- Closes the top of a centrifugal water pump in a pool robot. Datum: pump axis at the level of the housing's rim.
- Housing: walls about 1.7 mm thick at the rim, round two volutes. These lead into channels from y −10 to 24, which turn at x ±104 into mouths between x 68 and 104 on each side, toward −y.
- The mouths end behind a grille that slants from y −33.5 at x 68 to y −9.8 at x 104.
- Impeller: 46 mm, top 0.9 mm below the rim; it can rise by 1.7 mm.
- Flap hinge bars lie in notches in the walls, 0.2 mm below the rim, and must stay in.
- Four posts, 6.4 mm wide and level with the rim, at x ±57, y −17.5 and 31.5, for 2.9 mm screws.
- Free height above the rim: 4.6 mm.
- Pressure: 5 kPa. Chlorinated water.
- Yearly need: 60,000.

Four screws near the middle can't hold a wide flat plate down at its far mouths, and a leak there costs thrust. The free height allows no tall ribs on top, so I put the stiffness at the edge.

The plate is 1.8 mm thick with a skirt all round except across the mouths, 8 mm deep and 1.6 thick at its root. It laps the outside of the housing's walls with about 0.5 mm of gap, stiffens the plate and lengthens the leak path. At the mouths plate and skirt are cut along the grille's slant.

Over the impeller the plate is raised by 1.5 mm. That gives 0.9 + 1.5 = 2.4 mm at rest and 0.7 mm when the impeller has risen. The top then stands 3.3 mm over the rim.

Elsewhere the plate lies on the walls and traps the hinge bars. Four ears have shallow sockets over the posts, which locate it. It is moulded in ABS and parted at its top.

The part in CadQuery (millimetres):

```python
"""Front pump cover. x and y are from the pump's axis; z is from the floor under the robot, so that the housing's rim is at z 129.8 (DUCT_Z1)."""

import math
import cadquery as cq

DRAFT = 1.0
PIN_DRAFT = 0.6
PLAY = 0.3
SIDES = (1, -1)
CLEAR_D = 3.3
BOSS_D = 6.4
HULL_X = 157.5
DECK_Z = 112
FRONT_COURSE = [(0, -132.3, 75), (88.4, -34.2, 83), (140, -24.2, 0)]  # outer face of the front band, which holds the grille: x, y and radius of its corners, from the middle of the robot
REAR_COURSE = [(0, 158, 86), (82, 82.5, 45), (140, 82, 0)]  # the same for the rear band; not used here
BAND_T = 2.2
POD_Y = 20
PUMP_SPAN = 40
IMPELLER_D = 46
DUCT_T, DUCT_H = 1.8, 16
SKIRT_H, SKIRT_T, SKIRT_GAP, COVER_RISE = 8, 1.6, 0.5, 1.5
DUCT_Y0 = -10
DUCT_Y1 = 24
VOLUTE = {-1: [(40, DUCT_Y0, 5), (22, -31, 26), (-12, -27, 20), (-24, DUCT_Y0, 4)], 1: [(-38, DUCT_Y1, 10), (-16, 32, 30), (8, 28, 20), (20, 17, 3), (30, DUCT_Y1, 8)]}
MOUTHS, MOUTH_GAP = {-1: (68, 104), 1: (66, 96)}, 0.4  # inner and outer x of the front and rear ducts, which end this close behind their grilles
PUMP_POSTS = [(s * 57, y) for s in SIDES for y in (DUCT_Y0 - 7.5, DUCT_Y1 + 7.5)]
DUCT_Z0 = DECK_Z + DUCT_T
DUCT_Z1 = DUCT_Z0 + DUCT_H


def slope(degrees):
    return math.tan(math.radians(degrees))


def outline(corners, grow=0.0, height=0.0):
    """A closed outline through corners (u, v, radius), grown all round."""
    points = [cq.Vector(u, v, height) for u, v, _ in corners]
    hand = math.copysign(1, sum(a.cross(b).z for a, b in zip(points, points[1:] + points[:1])))
    marks = []
    for k, (point, (_, _, radius)) in enumerate(zip(points, corners)):
        arrive, leave = (point - points[k - 1]).normalized(), (points[(k + 1) % len(points)] - point).normalized()
        turn = math.atan2(arrive.cross(leave).z, arrive.dot(leave))
        out = (arrive + leave).cross(cq.Vector(0, 0, hand)).normalized()
        point, convex = point + out * (grow / math.cos(turn / 2)), math.copysign(1, turn * hand)
        radius = max(radius + convex * grow, 0.3) if radius else 0
        reach, sag = radius * abs(math.tan(turn / 2)), radius * (1 / math.cos(turn / 2) - 1)
        marks.append((point - arrive * reach, point - out * (convex * sag), point + leave * reach, radius))
    edges = []
    for before, (start, middle, end, radius) in zip(marks[-1:] + marks, marks):
        edges.append(cq.Edge.makeLine(before[2], start))
        if radius:
            edges.append(cq.Edge.makeThreePointArc(start, middle, end))
    return cq.Wire.assembleEdges(edges)


def rectangle(u, v, width, length, radius=0.0):
    return [(u + a * width / 2, v + b * length / 2, radius) for a, b in ((1, -1), (1, 1), (-1, 1), (-1, -1))]


def prism(corners, root, tip, grow=0.0, draft=DRAFT):
    """An outline raised from height root, where it has its size, to height tip; it narrows by the draft."""
    wires = [outline(corners, grow, root), outline(corners, grow - abs(tip - root) * slope(draft), tip)]
    return cq.Workplane(obj=cq.Solid.makeLoft(wires, True))


def posts(points, d, root, tip, draft):
    """Bosses or core pins of diameter d at their tip, which widen by the draft toward their root."""
    length = tip - root
    return (
        cq.Workplane("XY", origin=(0, 0, root))
        .pushPoints(points)
        .circle(d / 2 + length * slope(draft))
        .extrude(length, taper=draft)
    )


def course(end):
    """The corners of the front (-1) or rear (1) band, from left to right."""
    half = FRONT_COURSE if end < 0 else REAR_COURSE
    return [(-x, y, r) for x, y, r in half[:0:-1]] + half


def duct(end):
    """The channel of the front (-1) or rear (1) pump about its axis: two volutes, each of which leads to a mouth."""
    (inner, outer), reach = MOUTHS[end], -44
    return [(inner, reach, 0), (inner, DUCT_Y0, 6), *VOLUTE[-1], (-inner, DUCT_Y0, 6), (-inner, reach, 0),
            (-outer, reach, 0), (-outer, DUCT_Y1, 26), *VOLUTE[1], (outer, DUCT_Y1, 26), (outer, reach, 0)]


def duct_mouths(end, root, tip):
    """All that lies behind the band, about the pump's axis."""
    corners = [(x, PUMP_SPAN - end * (y - POD_Y), r) for x, y, r in course(end)] + [(HULL_X, 60, 0), (-HULL_X, 60, 0)]
    return prism(corners, root, tip, -BAND_T - MOUTH_GAP, PIN_DRAFT)


end = -1

top, hem, lap = DUCT_Z1 + DUCT_T, DUCT_Z1 - SKIRT_H, DUCT_T + SKIRT_GAP
hollow = prism([(x, y - 9 * (r == 0), r) for x, y, r in duct(end)], DUCT_Z1, hem - 1, lap, -DRAFT)

# plate and ears, with a skirt that laps the housing's walls and keeps the plate flat on them against the pump's pressure
cover = prism(duct(end), top, hem, lap + SKIRT_T)
for x, y in PUMP_POSTS:
    cover = cover.union(prism(rectangle(x, y - math.copysign(1, y), 11, 13, 3), top, DUCT_Z1 - 2))
cover = cover.cut(hollow.edges(">Z").fillet(SKIRT_T / 4))
cover = cover.intersect(duct_mouths(end, top + 1, hem - 1))

# raised over the impeller, which can rise by 1.7 mm
cover = cover.union(posts([(0, 0)], IMPELLER_D + 4, top, top + COVER_RISE, 30))
cover = cover.cut(posts([(0, 0)], IMPELLER_D + 2.6, DUCT_Z1, DUCT_Z1 + COVER_RISE, 30))

# sockets over the four posts, and their screw holes
cover = cover.cut(posts(PUMP_POSTS, BOSS_D + PLAY, DUCT_Z1 - 3, DUCT_Z1, 4))
cover = cover.cut(posts(PUMP_POSTS, CLEAR_D, DUCT_Z1 - 1, DUCT_Z1 + 3, 0))

result = cover
```
